This crossbar closes the stern of an underwater vehicle's cage at the top. People will grab it to lift the vehicle out of the pool.

Datum: midway between the two side frames, at the height of their top edges.
- Frames: each ends in an upright edge, 8 mm thick, centred 116 mm from the middle. An M4 thread runs into it, 7 mm below the datum.
- A small stay from the cage's top meets the bar's forward face in the middle. It has an M3 thread 9 mm below the datum.
- Fittings on the hatch begin 24 mm below the datum; stay clear of them. Above them, the heads of the hatch's upper screws stand 7.5 mm ahead of the frames' upright edges.
- The stern thrusters' propellers turn outside the frames, from about 140 mm off the middle. Nothing loose may reach them.
- Load: 160 N upward at mid-span.
- It comes off each time the hull is opened, with the screws driven from astern.
- Pool water. One a year.

A straight bar with three holes needs only a saw, a drill and a file, so I take flat 6061-T6 stock, 14 × 8 mm, cut to 240 mm to end flush with the frames' outer faces.

Stood on edge, its 14 mm side resists the lift. The moment is 160 × 232 / 4 = 9.3 N m. At the middle, where the stay's hole weakens it, the section modulus is about 212 mm³, which gives 44 MPa against a yield near 275 MPa.

The bar's top lies level with the frames, so its lower edge is 14 mm down and leaves 10 mm to the hatch's fittings. The two end holes are 4.5 mm, for M4, on the bar's middle line. The 3.4 mm hole for the stay sits 2 mm below that line, where the stay's thread is. All three run straight through from astern, so one drilling set-up makes them.

By itself the bar is no handle. A finger is some 15 to 20 mm thick, and finds 10 mm above the hatch's fittings and 7.5 mm between the bar and the hatch's screw heads. So two sewn loops of 25 mm webbing, 2 mm thick and 100 mm long, go on the bar, one on each side of the stay, and the vehicle is lifted by both together. Each stands some 80 mm off the bar, and if it slid out to a frame it could get into a stern propeller. So a cable tie, drawn tight round the bar outside each loop, keeps it against the stay: from there it reaches only about 110 mm from the middle.

Square edges would cut hands and chafe the webbing. So they are filed round to 1 mm, at the ends as well, before the bar is fitted. That takes about 2% off the section modulus, which the stress above allows for.

The model, in CadQuery:

```python
"""Upper rear bar. The origin is the middle of its forward face, 7 mm below the datum; x runs along the bar, y up and z astern."""

import cadquery as cq

CLEAR = {2.2: 2.4, 3: 3.4, 4: 4.5, 5: 5.5}
WIDTH = 240
FRAME_T = 8
FRAME_X = (WIDTH - FRAME_T) / 2
BAR_T, BAR_H, BAR_R, BAR_SCREW_DROP = 8, 14, 1, 2
SIDES = (-1, 1)
BAR_HOLES = [((s * FRAME_X, 0), 4) for s in SIDES]
STAY_HOLE = ((0, -BAR_SCREW_DROP), 3)
holes = [*BAR_HOLES, STAY_HOLE]

bar = (
    cq.Workplane("XY")
    .box(WIDTH, BAR_H, BAR_T, centered=(True, True, False))
    .edges()
    .fillet(BAR_R)  # spares hands, and the webbing loops that the vehicle is lifted by
)
for at, size in holes:
    bar = bar.cut(cq.Workplane("XY").moveTo(*at).circle(CLEAR[size] / 2).extrude(BAR_T))

result = bar
```
